- Seal the plastic cap of a robot's wrist joint against steam, splashes and wiping; the whole arm is to reach IP54.
- Housing edge: a Ø75 barrel with a Ø67 bore, cut by a plane that rises 30 mm across the 75 mm diameter. The seal lies on this slanted cut.
- Cap: its edge is parallel to the cut, 1 mm above it when fitted. The wall is 2 mm thick and bears over the outer part of the housing's edge.
- Three M3 screws hold the cap on fixed pillars, which set the gap. They may be tightened only lightly, since the cap is plastic.
- The cap is removed for repairs, and the seal must stay in place meanwhile.
- Temperature: 5 to 40 °C outside, warmer over the electronics.
- Quantity: 1,500 a year.

With lightly tightened screws, the seal must close a 1 mm gap at low force. Soft closed-cell foam does this where solid rubber would push harder on the cap. The sheet is 1.6 mm thick and is squeezed by 0.6 mm, or 38 %, which also takes up unevenness in the two edges.

The slanted plane cuts the round barrel as an ellipse. Its long axis is stretched by √(75² + 30²) / 75 = 1.077, so the outside measures 80.8 × 75 mm. The opening is 72.8 × 67.6 mm, which keeps the foam 0.3 mm back from the housing's bore.

That leaves a strip 3.7 to 4 mm wide, more than the cap's wall needs, so a small error in placing it doesn't open a leak. A die cuts the flat outline in one stroke. An adhesive back holds it on the housing while the cap is off.

The model, in CadQuery:

```python
"""Small gasket."""

import cadquery as cq

EDGE = 0.3
WALL = 4
GASKET = 1.6


class Size:
    """One size of joint. Z runs from the output face to the cap; the branch points along X."""

    def __init__(j, r, rim_low, rim_high):
        j.r = r  # barrel
        j.rim_low = rim_low
        j.rim_high = rim_high

    bore_r = property(lambda j: j.r - WALL)

    @property
    def rim(j):
        """The slanted plane in which housing and cap meet."""
        rise = j.rim_high - j.rim_low
        return cq.Plane(origin=(0, 0, j.rim_low + rise / 2), xDir=(2 * j.r, 0, rise), normal=(-rise, 0, 2 * j.r))


SMALL = Size(r=37.5, rim_low=55, rim_high=85)


def gasket_ovals(j):
    """Half axes of the outer and inner edge of a cap's gasket, which covers the housing's rim."""
    stretch = 1 / j.rim.zDir.z
    return [(r * stretch, r) for r in (j.r, j.bore_r + EDGE)]


def gasket(outer, inner):
    opening = cq.Workplane("XY").ellipse(*inner).extrude(GASKET)
    return cq.Workplane("XY").ellipse(*outer).extrude(GASKET).cut(opening)


result = gasket(*gasket_ovals(SMALL))
```
